Please design the end stop for a 16 mm air cylinder in a gripper. One part has to serve both ends, 6,000 a year in all. At the upper end it rides on the 7.97 mm piston rod, flat on a 13.9 mm washer, and strikes a fixed brass ring of 8.8 mm bore and 13.05 mm outside diameter with 141 N. At the lower end it stays on the end cap's boss, which is 0.6 mm high, 8.2 mm wide at the top and 7.7 mm at the root; there the piston lands on it with 106 N. A hard push on a fingertip can raise either load to 410 N. Greased cylinder, 5 to 60 °C, 180 cycles a minute. Each millimetre of height costs the fingers about 4° of swing, so keep it low.

A plain flat ring does both jobs. Its 7.5 mm hole is smaller than the rod and the root of the boss, so it stretches on and holds itself at either end without glue.

It is 1 mm thick. That is 0.4 mm more than the boss, so the piston meets rubber before metal, and it costs only about 4° of swing at each end.

The outside diameter is 13 mm. It covers the brass ring's face but leaves a gap to the 16 mm bore, where air can pass. At the upper end the contact runs from 8.8 to 13 mm, 72 mm², so 141 N gives 2 MPa and 410 N under 6 MPa.

Nitrile stands the grease. The ring is cut from strip, hole and rim in one stroke, which needs only a cheap steel-rule die.

CAD program (CadQuery, mm):

```python
"""Bumper."""

import cadquery as cq

BUMPER_D, BUMPER_ID, BUMPER_T = 13, 7.5, 1  # one stretched onto the rod and one onto the cap
outer = BUMPER_D
inner = BUMPER_ID
height = BUMPER_T

result = cq.Workplane("XY").circle(outer / 2).circle(inner / 2).extrude(height)
```
